One pole of a 5 A meter circuit (6 A continuous) needs a conductor that joins a soldered 1.5 mm² stranded lead to two M4 clamp screws. From the centre of its top face, the screws stand 7.5 mm to each side along its length and the lead comes up from below at the centre; plastic grooves hold both ends, 12.85 x 2.85 mm in the middle, narrowing to 12.6 x 2.6 mm near their end walls 14.7 mm from the centre. Each screw is tightened to 1.2 N m, with wires pressed flat on the top face; 60,000 a year.

Current hardly matters here: even through a screw hole, 21 mm² of brass carries 6 A. The thread sets the thickness. At 1.2 N m an M4 screw pulls about 1.2 / (0.2 x 0.004) = 1500 N. In 2.5 mm of brass it has 3.6 turns, roughly 24 mm² in shear, which gives about 63 MPa. Thin sheet would need an extruded collar or a separate nut.

The piece is a flat bar, 29 x 12.5 mm, with 1.5 mm corner radii. It leaves 0.2 mm to each end wall and 0.1 mm in the narrow ends of the grooves, so the plastic takes the tightening torque without fasteners.

C260 brass is ductile and tough enough to pierce, tap and blank in one progressive die. Tin plating follows, for the solder joint and the wire contact. The 2.5 mm hole in the middle passes the lead's strands with room for solder.

CAD program (FreeCAD, mm):

```python
"""Terminal bridge."""

import FreeCAD as App
import Part
from FreeCAD import Vector

CHEEK_Y = 14.7
PLAY = 0.2
PLATE_END = 12.5
BRIDGE_L, BRIDGE_W, BRIDGE_T, BRIDGE_R, SOLDER_HOLE_D = 2 * (CHEEK_Y - PLAY), 12.5, 2.5, 1.5, 2.5
PLATE_L = 10
TERMINAL_Y = PLATE_END - PLATE_L / 2
SCREW_D = 4

bridge = Part.makeBox(BRIDGE_W, BRIDGE_L, BRIDGE_T, Vector(-BRIDGE_W / 2, -BRIDGE_L / 2, -BRIDGE_T))
corners = [e for e in bridge.Edges if e.BoundBox.ZLength > BRIDGE_T / 2]
bridge = bridge.makeFillet(BRIDGE_R, corners)

holes = [
    Part.makeCylinder(d / 2, BRIDGE_T + 2, Vector(0, y, -BRIDGE_T - 1))
    for y, d in ((-TERMINAL_Y, SCREW_D), (TERMINAL_Y, SCREW_D), (0, SOLDER_HOLE_D))
]
bridge = bridge.cut(holes)

result = bridge
Part.show(result)
```
